Two posts carry the moving beam of a CNC router, and this is one of them; 600 are needed a year. It stands on a plate 46 mm wide and 190 mm long and carries a 12 mm head plate under the beam. Both plates have holes for two M8 screws, 20 mm straight in front of and straight behind the post's axis, and must end up 120 to 145 mm apart. Corner brackets stand against its front and rear: their foot screws are 62 mm from the axis, their heels 22 mm nearer, and each needs an M6 fixing on the post 22 mm above the lower plate. One post also takes a cable shelf on its outer side, with two M5 fixings 20 mm behind the axis, 33.5 and 55.5 mm up. Cutting pushes it front to back with 255 N, acting up to 180 mm below its top, and up to 270 N of weight rests on it.

The push gives 255 x 0.18 = 46 N m at the top joint, in the front-to-back direction, so the post should be deep that way. Bracket heels at 62 - 22 = 40 mm from the axis ask for 80 mm of depth, and the 46 mm plate leaves room for 40 mm of width.

That is a standard 40 x 80 T-slot profile in 6063-T6, bought anodised. Its two cores lie 20 mm either side of the axis, exactly under the plate screws, and its slots take the bracket and shelf fixings at any height without drilling.

The only work left is to saw it to 130 mm and tap both cores M8 at each end, 20 mm deep. Even with the two screws working against each other over 40 mm, 46 N m is 1,150 N in one of them, which is little for M8. The saw cuts must be square, because they set how the beam stands.

The model, in build123d:

```python
"""Upright."""

from build123d import *

TAP_DRILL = {3: 2.5, 4: 3.3, 5: 4.2, 6: 5.0, 8: 6.8}
THREAD_DEPTH = {3: 11, 4: 12, 5: 11, 6: 15, 8: 20}  # blind threads
CELL = 40
SLOT_MOUTH, SLOT_LIP, SLOT_WIDTH, SLOT_KNEE, SLOT_DEPTH, SLOT_FLOOR = 8.2, 4.3, 20.4, 8, 12.5, 11.4
PROFILE_CORNER, CORNER_VOID, CORNER_VOID_AT = 2, 5.6, 4.9
VOID_TIP, VOID_FLAT = 17.5, 12.5  # the diamond between two cells
UPRIGHT_LENGTH = 130
X, Y, Z = Vector(1, 0, 0), Vector(0, 1, 0), Vector(0, 0, 1)
HANGING = (Align.CENTER, Align.CENTER, Align.MAX)


def at(point, out=Z, along=None):
    return Plane(point, x_dir=along or (Y if abs(out.X) > 0.9 else X), z_dir=out).location


def grid(across, along, x=0, y=0):
    return [(x + i * across / 2, y + j * along / 2) for i in (-1, 1) for j in (-1, 1)]


def top(points, z):
    return [at((x, y, z)) for x, y in points]


def under(points, z=0):
    return [at((x, y, z), -Z) for x, y in points]


UPRIGHT_CORES = [(0, -CELL / 2), (0, CELL / 2)]


def drill(places, d, depth):
    with Locations(*places):
        Cylinder(d / 2, depth, align=HANGING, mode=Mode.SUBTRACT)


def cells(count):
    return [(k - (count - 1) / 2) * CELL for k in range(count)]


def slotted_outline(nx, ny):
    """The outside of a profile of nx by ny cells, with its T-slots."""
    half = [(SLOT_MOUTH / 2, 1), (SLOT_MOUTH / 2, -SLOT_LIP), (SLOT_WIDTH / 2, -SLOT_LIP), (SLOT_WIDTH / 2, -SLOT_KNEE), (SLOT_FLOOR / 2, -SLOT_DEPTH)]
    with BuildSketch() as sketch:
        RectangleRounded(nx * CELL, ny * CELL, PROFILE_CORNER)
        for turn, count, deep in ((0, nx, ny), (90, ny, nx), (180, nx, ny), (270, ny, nx)):
            with Locations(*[Rot(0, 0, turn) * Pos(x, deep * CELL / 2) for x in cells(count)]):
                Polygon(*[(-x, y) for x, y in half], *half[::-1], align=None, mode=Mode.SUBTRACT)
    return sketch.sketch


def profile(nx, ny):
    """The extruded section: cores for M8, corner voids, diamonds between the cells, and ports for M5 where webs cross."""
    knee = VOID_TIP - VOID_FLAT
    diamond = [(VOID_TIP, 0), (knee, VOID_FLAT), (-knee, VOID_FLAT), (-VOID_TIP, 0), (-knee, -VOID_FLAT), (knee, -VOID_FLAT)]
    voids = [Pos(x, y) for x in cells(nx) for y in cells(ny - 1)] + [Pos(x, y) * Rot(0, 0, 90) for x in cells(nx - 1) for y in cells(ny)]
    ports = [(x, y) for x in cells(nx - 1) for y in cells(ny - 1)]
    outline = slotted_outline(nx, ny)
    with BuildSketch() as sketch:
        add(outline)
        with GridLocations(CELL, CELL, nx, ny):
            Circle(TAP_DRILL[8] / 2, mode=Mode.SUBTRACT)
        with Locations(*grid(nx * CELL - 2 * CORNER_VOID_AT, ny * CELL - 2 * CORNER_VOID_AT)):
            Circle(CORNER_VOID / 2, mode=Mode.SUBTRACT)
        if voids:
            with Locations(*voids):
                Polygon(*diamond, align=None, mode=Mode.SUBTRACT)
        if ports:
            with Locations(*ports):
                Rectangle(2 * knee, 2 * knee)
                Circle(TAP_DRILL[5] / 2, mode=Mode.SUBTRACT)
    return sketch.sketch


with BuildPart() as part:
    extrude(profile(1, 2), UPRIGHT_LENGTH)
    drill(top(UPRIGHT_CORES, UPRIGHT_LENGTH) + under(UPRIGHT_CORES), 8, THREAD_DEPTH[8])

result = part.part
```
